Upper cover for the electronics in a spraying drone's nose; 1,000 a year. Datum is the middle of the frame: x across, y to the tail, z up.

The frame is 364 mm wide, with its top at z = 30. Ahead of it a tray carries the electronics. The tray's upper edge is at z = 30 back from y = -335, and falls to z = -14 at y = -436. In plan its outside runs through x = ±58, y = -435, then x = ±115, y = -409, then x = ±179, y = -333, taken at z = 30; below that it leans in by 1.5°. Cover the joint at the front corners as well.

There are four M4 threads: two posts at x = ±58, y = -247, z = 115, and two tray bosses at x = ±30, y = -428, z = -8. Everything else inside stays below z = 60.

Behind it a tank, with its front face at y = -231, lifts straight up and mustn't catch. A 77 GHz radar at y = -401 looks forward through the cover. It carries no load but air and hands; it sees full sun, rain and hosing. Splash-proof is enough.

The radar rules out metal and carbon, and the sun rules out plastics that chalk. I use ASA, injection moulded with an even 2.5 mm wall.

The shell is made of flat facets. It rises from the nose to about z = 124 at the rear, enough to cover the tall posts. Its sides lean in by 1.5° so that it leaves the mould. The back is notched at y = -233.5, which keeps 2.5 mm from the tank as it lifts out.

The rim follows the tray's edge. At each front corner a pointed flap runs down to z = -45, outside the tray, and covers the joint. A field 0.7 mm deep is sunk in each flap; its upper edge is a ramp, so that it doesn't lock in the mould.

The four screws sit at the bottom of tapered wells, on 2.5 mm seats with 4.5 mm holes, so their heads lie below the skin. The rim has no gasket, as splash-proofing is enough. The outer rim alone would miss even that from below: between the two flaps it hangs outside the tray and leaves an open slot, 3 mm wide in the middle and 8 mm near x = ±110. Behind each flap the slot runs on, nearly 5 mm wide and open from below too. An inward lip would lock the cover on the mould's core, so an inner wall comes down from the shell instead and stands on the tray's edge, from one side of the cover to the other. It is 3 to 11 mm high and 1.3 to 2 mm thick, narrows downward by 0.5° a side to leave the mould, and laps the edge by 0.5 mm at the nose and 2 mm at the sides. It is hollowed round the two tray bosses. In front of the radar it adds 1.3 mm of ASA over a strip 4 mm high. Behind y = -328 the cover's sides pass 0.5 mm outside the tray, and that slit stays.

CAD program (build123d, mm):

```python
"""Nose cover."""

from functools import cache
from math import radians, tan
from build123d import *

BEAM_H = 60
BEAM_TOP = BEAM_H / 2
SHELL = 2.5
NOSE_PLAN = [(0, -438), (62, -438), (124, -416), (182, -372), (182, -150), (0, -150)]
NOSE_NOTCH = [(0, -233.5), (100, -233.5), (190, -168)]
NOSE_RIM = [(-335, BEAM_TOP), (-436, -14)]
NOSE_TRAY_PLAN, EDGE_WALL, TRAY_BOSS_ROOM = [(0, -435), (58, -435), (115, -409), (179, -333)], 2, 11  # the tray's outside; the wall that stands on it
NOSE_FANG = [(182, -340, 33), (121, -410, 2), (174, -378, -45)]
HUMP_BEVEL, PANEL_BORDER, PANEL_DEEP = 2, 4, 0.7
NOSE_SCREW_REAR, NOSE_SCREW_FRONT, STANDOFF_L = (58, -247), (30, -428, -8), 85  # the rear pair sits on posts of this length
Z = Vector(0, 0, 1)
CUT = Mode.SUBTRACT
SIDES = (-1, 1)


def slope(angle):
    return tan(radians(angle))


def outline(points, radius=0):
    """A closed outline; a third number on a point is the radius of that corner."""
    turn = sum(a[0] * b[1] - a[1] * b[0] for a, b in zip(points, points[1:] + points[:1]))
    with BuildSketch() as shape:
        Polygon(*[p[:2] for p in (points if turn > 0 else points[::-1])], align=None)
        for x, y, *own in points:
            if r := own[0] if own else radius:
                fillet(shape.vertices().sort_by_distance((x, y, 0))[0], r)
    return shape.sketch


def prism(sketch, z0, z1, draft=0):
    """The sketch at z0, drawn to z1 and narrowing by the draft."""
    solid = Solid.extrude(sketch.faces()[0], Z * abs(z1 - z0))
    if draft:
        solid = solid.draft([face for face in solid.faces() if abs(face.normal_at().Z) < 0.5], Plane.XY, draft)
    return Pos(0, 0, z0) * (solid if z1 > z0 else solid.mirror(Plane.XY))


def pad(sketch, z0, z1, draft=0, mode=Mode.ADD, on=Location()):
    add(on * prism(sketch, z0, z1, draft), mode=mode)


def rod(at, way, d, length, draft=0, mode=Mode.ADD):
    base = Plane(at, z_dir=way)
    add(Solid.make_cone(d / 2, d / 2 - length * slope(draft), length, base) if draft else Solid.make_cylinder(d / 2, length, base), mode=mode)


def facet(a, b, c):
    return Plane(a, z_dir=(Vector(b) - Vector(a)).cross(Vector(c) - Vector(a)))


def across(a, b):
    """The facet through two (y, z) points that runs along x."""
    return facet((0, *a), (0, *b), (1, *a))


def level(z):
    return Plane.XY.offset(z)


def walls(plan, z, draft):
    """Facets through a counterclockwise plan at height z that lean in above it (below it, with a negative draft)."""
    return [Plane((*a, z), z_dir=Vector(b[1] - a[1], a[0] - b[0]).normalized() + Z * slope(draft)) for a, b in zip(plan, plan[1:])]


def outward(plane, inside):
    return plane.z_dir * (-1 if plane.z_dir.dot(Vector(inside) - plane.origin) > 0 else 1)


def bevel(a, b, inside, deep):
    """The facet that takes off the edge between two others."""
    out = (outward(a, inside) + outward(b, inside)).normalized()
    return Plane(a.intersect(b).position - out * deep, z_dir=out)


def faceted(facets, inside, inset=0, mirrored=True):
    """The convex body round a point that the facets and their mirror images bound, less inset all round."""
    solid = Solid.make_box(1200, 1200, 1200, Plane((-600, -600, -600)))
    for plane in facets:
        out = outward(plane, inside)
        at = plane.origin - out * inset
        for side in SIDES if mirrored and abs(out.X) > 1e-6 else (1,):
            solid = solid.split(Plane((side * at.X, at.Y, at.Z), z_dir=(side * out.X, out.Y, out.Z)), Keep.BOTTOM)
    return solid


ON_X = Plane.YZ.location


def well_pin(x, y, floor):
    return Solid.make_cone(4.2, 5.4, 70, Plane((x, y, floor + SHELL)))


def screw_well(x, y, floor, skin):
    """A boss from the skin down to a seat, with the screw's head sunk in it."""
    add(Solid.make_cone(6.3, 7.6, 70, Plane((x, y, floor))) & skin)
    add(well_pin(x, y, floor), mode=CUT)
    rod((x, y, floor), Z, 4.5, SHELL, mode=CUT)


def nose_rim_line():
    (y0, z0), (y1, z1) = NOSE_RIM
    return [(0, z0), (y0, z0), (y1, z1), (y1 - 100, z1)]


@cache
def under_nose(fangs=True):
    """All below the nose cover's rim, which dips at the two front corners."""
    with BuildPart() as under:
        pad(outline([*nose_rim_line(), (-545, -150), (0, -150)]), -300, 300, on=ON_X)
        for side in SIDES if fangs else ():
            a, b, tip = (Vector(side * x, y, z) for x, y, z in NOSE_FANG)
            out = (a - b).cross(Z).normalized() * 12
            add(Solid.extrude(Face(Wire.make_polygon([p - out for p in (a, b, tip)])), out * 2), mode=CUT)
    return under.part


@cache
def nose_skin(inset=0):
    skirt = [*walls(NOSE_PLAN, BEAM_TOP, 1.5), level(-70 - 2 * inset), across((-414, 20), (-436, -8))]
    back = [*skirt, facet(*NOSE_FANG), across((-234, 124), (-300, 108)), across((-300, 108), (-365, 70)), across((-365, 70), (-414, 20))]
    ridge = [facet((122, -210, 118), (65, -414, 20), (138, -211, 86)), facet((70, -234, 124), (70, -300, 108), (122, -210, 120))]
    wings = [facet((138, -211, 86), (182, -174, 58), NOSE_FANG[0]), facet((138, -211, 86), NOSE_FANG[0], (95, -350, 55)), facet(NOSE_FANG[0], (95, -350, 55), NOSE_FANG[1])]
    top, within = across((-290, 118), (-350, 108)), (0, -330, 60)
    flanks = [across((-350, 108), (-410, 26)), facet((40, -286, 120), (41, -330, 112), (50, -330, 80)), facet((41, -330, 112), (24, -350, 108), (51, -356, 76))]
    hump = [*skirt, top, *flanks, *[bevel(top, flank, within, HUMP_BEVEL) for flank in flanks], across((-290, 118), (-284, 108)),
            facet((41, -330, 112), (24, -350, 108), (30, -410, 26)), level(10 - 2 * inset), across((-260, 0), (-260, 1))]
    with BuildPart() as skin:
        for facets, inside in ((back + ridge, (0, -300, 40)), (back + wings, (0, -300, 40)), (hump, within)):
            add(faceted(facets, inside, inset))
        add(faceted(walls(NOSE_NOTCH, BEAM_TOP, -1), (0, 0, 60), -inset), mode=CUT)
    return skin.part


NOSE_WELLS = [(side * x, y, z) for side in SIDES for x, y, z in ((*NOSE_SCREW_REAR, BEAM_TOP + STANDOFF_L), NOSE_SCREW_FRONT)]


def fang_panels():
    """The sunk field inside the border of each front corner. Its upper edge is a ramp, so that it leaves the mould"""
    inward = -outward(facet(*NOSE_FANG), (0, 0, 0))
    edge = Wire.make_polygon(NOSE_FANG)
    down = (Vector(NOSE_FANG[2]) - Face(edge).center()).normalized()
    rims = ((PANEL_BORDER, inward * -0.2), (PANEL_BORDER + 2.3, inward * PANEL_DEEP + down * 2.4))
    panel = Solid.make_loft([Pos(shift) * edge.offset_2d(-border, Kind.INTERSECTION) for border, shift in rims], ruled=True)
    return [panel, panel.mirror(Plane.YZ)]


def edge_wall():
    """Stands on the tray's edge, inside rim and flaps, and closes the joint from below. It narrows downward, so that it leaves the mould"""
    within = (0, -300, 40)
    with BuildPart() as wall:
        add(nose_skin(SHELL / 2))
        add(faceted(walls(NOSE_TRAY_PLAN, BEAM_TOP, -0.5), within), mode=Mode.INTERSECT)
        add(faceted(walls(NOSE_TRAY_PLAN, BEAM_TOP, 0.5), within, EDGE_WALL), mode=CUT)
        add(under_nose(False), mode=CUT)
    return wall.part


with BuildPart() as cover:
    add(nose_skin())
    add(nose_skin(SHELL), mode=CUT)
    add(under_nose(), mode=CUT)
    add(fang_panels(), mode=CUT)
    add(edge_wall())
    for well in NOSE_WELLS:
        screw_well(*well, nose_skin(SHELL / 2))
    for front_well in NOSE_WELLS[1::2]:
        rod(front_well, -Z, TRAY_BOSS_ROOM, 8, mode=CUT)  # the tray's boss stands here

result = cover.part
```
